Under a toy's belly sits an LR44 cell, and this door shuts it in. Children must not get it open without a screwdriver. In mm, x from the face, z from the floor:

Opening: straight front edge at x 43.6, 6.4 wide; radius 7 about (51, 0); radius 3 about (59.6, 0). The seat above passes z 9.55 at x 51 and rises 6.5° rearward.
Ledge in front: top z 8.5, x 42.4 to 43.6, in a 4.0 wide slot.
Cell: 11.6 across, in a 12 pocket centred at x 51, its lower face level at z 10.2.
Screw at (59.6, 0), from below: 3.2 head seated at z 9.5, waist 1.15 across and 4.6 long, then 3.4 of 1.7 thread. It has to stay in the door, and back fully out with the door shut.

The outside continues the belly's ringed skin, from about z 6.7 at x 44 to z 9 at x 60. A thumb may push with 70 N. Quantity: 1,000,000 a year.

With one screw at the rear, the front needs a hold of its own: a hook 3.6 mm wide and 1.2 mm thick that reaches 0.8 mm over the ledge. The door's front edge stands 0.6 mm back from the opening so that it can swing in on this hook. The sides have 0.2 mm of play, too little for a grip, and a thumb's push goes into the seat.

The seat slopes but the cell lies level, so a ring 10.6 mm across rises from the door to z 10.2. Inside the ring the door is dished to keep the moulding thin.

The screw passes a 1.35 mm hole, which the 1.15 mm waist slides in and the 1.7 mm thread cannot drop through. Round the hole, where the thread comes to rest, the web is at most 1.1 mm thick, so the screw slides about 3.5 mm, just more than its 3.4 mm of thread. Its head is partly sunk in a 3.6 mm recess.

ABS, injection moulded, takes the ringed skin straight from the cavity. The tool parts at the seat and steps up to the hook. Up to z 9.15 the hook's post runs on into the ring. If it stopped short, a slit only 0.07 mm wide and 0.2 mm deep would be left between them, and the fin of steel that forms it would not last. Above z 9.15 the post slopes away from the ring at 45°, so the steel there thickens quickly from its edge.

CAD program (CadQuery, mm):

```python
"""Cell door. Cut from the belly's skin, with a hook in front, a level ring under the cell and one captive screw behind"""

import math
import cadquery as cq

PARTING = 14.2  # the belly's rim, where its skin ends
DRAFT = 0.6  # degrees, on the ring and its dish
RIB, ROOT_R = 1.0, 0.3
PLAY = 0.2
BELLY_ROWS = [(3, 3, 12.6), (6, 4.8, 12.7), (10, 7, 12), (13.5, 9.4, 10.5), (18, 11.3, 8.5), (23, 12, 7.4), (30, 12.2, 7.1), (38, 12.1, 7.1), (44, 11.6, 7.1),
              (49, 10.7, 7.3), (54, 9.5, 7.9), (58, 8.1, 8.6), (62, 6.1, 9.7), (65, 3.8, 10.9), (66.8, 1.4, 12.4)]
BELLY_FULL = 2.7
SEGMENT_SEAMS, SEGMENT_RISE = [41.5, 45.4, 50.7, 55.1, 59.3, 62.9, 65.6], 0.45
BLOCK_Z = 6.0
HEAD_ROOM_D = 3.6
CELL_X = 51.0
CELL_Z = 10.2
SLOT_WIDTH = 4.0
SEAT_Z, SEAT_SLOPE = 9.55, 6.5  # the door's seat, under the cell's centre
DOOR_FRONT, DOOR_NOSE, DOOR_R, DOOR_END_R, DOOR_PLAY, DOOR_SWING_GAP = 43.6, 6.0, 6.8, 2.8, 0.2, 0.6
PAD_D, DISH_DEPTH = 10.6, 0.9  # the level ring on which the cell lies, and the dish inside it
HOOK_Z, HOOK_REACH, HOOK_DEPTH, HOOK_POST, HOOK_PLAY = 8.5, 0.8, 1.2, 1.4, 0.15
DOOR_SCREW_X = 59.6
DOOR_SCREW_Z = 9.5
WAIST_D = 1.15


def lean(height, degrees=DRAFT):
    return height * math.tan(math.radians(degrees))


def beyond(plane, reach):
    """A block that covers one side of a plane: above it, or below it if reach is negative."""
    return cq.Workplane(plane).rect(200, 200).extrude(reach)


def arch(x, half, base, crown, full):
    """A body's section at x: half a superellipse that leans in by 2 degrees from its base."""
    slant = min(lean(abs(crown - base), 2), half / 3)
    turns = [k * math.pi / 200 for k in range(201)]
    rises = [math.sin(t) ** (2 / full) if 0 < k < 200 else 0 for k, t in enumerate(turns)]
    fine = cq.Wire.makePolygon([cq.Vector(x, (half - slant * r) * math.copysign(abs(math.cos(t)) ** (2 / full), math.cos(t)), base + (crown - base) * r)
                                for t, r in zip(turns, rises)])
    points = fine.positions([k / 12 for k in range(13)])
    ways = [cq.Vector(0, -slant, way * (crown - base)).normalized() * (fine.Length() / 12) for way in (1, -1)]
    curve = cq.Edge.makeSpline(points, tangents=ways, parameters=list(range(13)), scale=False)
    return cq.Wire.assembleEdges([curve, cq.Edge.makeLine(points[-1], points[0])])


def stations(rows, count):
    """Rows at even steps along the smooth line through the given ones."""
    line = cq.Edge.makeSpline([cq.Vector(*r) for r in rows])
    return [p.toTuple() for p in line.positions([k / (count - 1) for k in range(count)])]


def row_at(rows, x):
    return min(stations(rows, 600), key=lambda r: abs(r[0] - x))


def hull(rows, full, count):
    """A smooth solid through the rows, flat at the parting."""
    solid = cq.Solid.makeLoft([arch(x, half, PARTING + 0.3, crown, full) for x, half, crown in stations(rows, count)])
    return cq.Workplane(obj=solid).cut(beyond(cq.Plane.XY((0, 0, PARTING)), 20))


def swollen(places):
    """Rows that stand proud of the belly's by the given (x, rise)."""
    rows = []
    for x, rise in places:
        _, half, crown = row_at(BELLY_ROWS, x)
        rows.append((x, half + rise, crown - rise))
    return rows


def belly_skin():
    skin = hull(BELLY_ROWS, BELLY_FULL, count=28)
    for front, rear in zip(SEGMENT_SEAMS, SEGMENT_SEAMS[1:]):
        places = [(front - 0.1, -0.2), (front + 0.3 * (rear - front), SEGMENT_RISE * 0.6), (front + 0.68 * (rear - front), SEGMENT_RISE), (rear - 0.15, -0.2)]
        skin = skin.union(hull(swollen(places), BELLY_FULL, count=7))
    return skin


def seat_plane(lift=0.0):
    slope = math.radians(SEAT_SLOPE)
    return cq.Plane(origin=(CELL_X, 0, SEAT_Z + lift), xDir=(math.cos(slope), 0, math.sin(slope)), normal=(-math.sin(slope), 0, math.cos(slope)))


def door_room(front):
    """The door's outline, from below the belly up to the seat: a straight nose, a round under the cell and an ear for the screw."""
    nose = DOOR_NOSE / 2
    fore = math.atan2(nose, front - CELL_X) - math.acos(DOOR_R / math.hypot(front - CELL_X, nose))
    aft = math.acos((DOOR_R - DOOR_END_R) / (DOOR_SCREW_X - CELL_X))

    def big(angle):
        return CELL_X + DOOR_R * math.cos(angle), DOOR_R * math.sin(angle)

    def small(angle):
        return DOOR_SCREW_X + DOOR_END_R * math.cos(angle), DOOR_END_R * math.sin(angle)

    return (
        cq.Workplane("XY", origin=(0, 0, BLOCK_Z - 1))
        .moveTo(front, -nose)
        .lineTo(*big(-fore))
        .threePointArc(big(-(aft + fore) / 2), big(-aft))
        .lineTo(*small(-aft))
        .threePointArc(small(0), small(aft))
        .lineTo(*big(aft))
        .threePointArc(big((aft + fore) / 2), big(fore))
        .lineTo(front, nose)
        .close()
        .extrude(8)
        .cut(beyond(seat_plane(), 20))
    )


def door_pad(d, depth, draft=DRAFT):
    """A round with a level top at the cell's face, and a floor that slopes with the door's seat."""
    height = CELL_Z - BLOCK_Z
    cone = cq.Solid.makeCone(d / 2 + lean(height, draft), d / 2, height, cq.Vector(CELL_X, 0, BLOCK_Z), cq.Vector(0, 0, 1))
    return cq.Workplane(obj=cone).cut(beyond(seat_plane(-depth), -20))


front = DOOR_FRONT + DOOR_SWING_GAP
door = belly_skin().intersect(door_room(front)).union(door_pad(PAD_D, 0.1))
dish = door_pad(PAD_D - 2 * RIB, DISH_DEPTH, -DRAFT).faces("<Z").edges().fillet(ROOT_R)
door = door.cut(dish)

foot, under, top = HOOK_Z - 0.5, HOOK_Z + HOOK_PLAY, HOOK_Z + HOOK_PLAY + HOOK_DEPTH
tip, back = DOOR_FRONT - HOOK_REACH, front + HOOK_POST
root = back + 0.7  # inside the ring's wall, so that no slit is left between post and ring
hook = (
    cq.Workplane("XZ")
    .polyline([(front, foot), (root, foot), (root, top - 0.7), (back, top - 0.7), (back - 0.7, top), (tip, top), (tip, under + 0.2), (tip + 0.2, under), (front, under)])
    .close()
    .extrude(SLOT_WIDTH / 2 - DOOR_PLAY, both=True)
)
door = door.union(hook)

screw = cq.Workplane("XY", origin=(DOOR_SCREW_X, 0, DOOR_SCREW_Z))
door = door.cut(screw.circle(HEAD_ROOM_D / 2).extrude(-3))
door = door.cut(screw.circle((WAIST_D + PLAY) / 2).extrude(3, both=True))

result = door
```
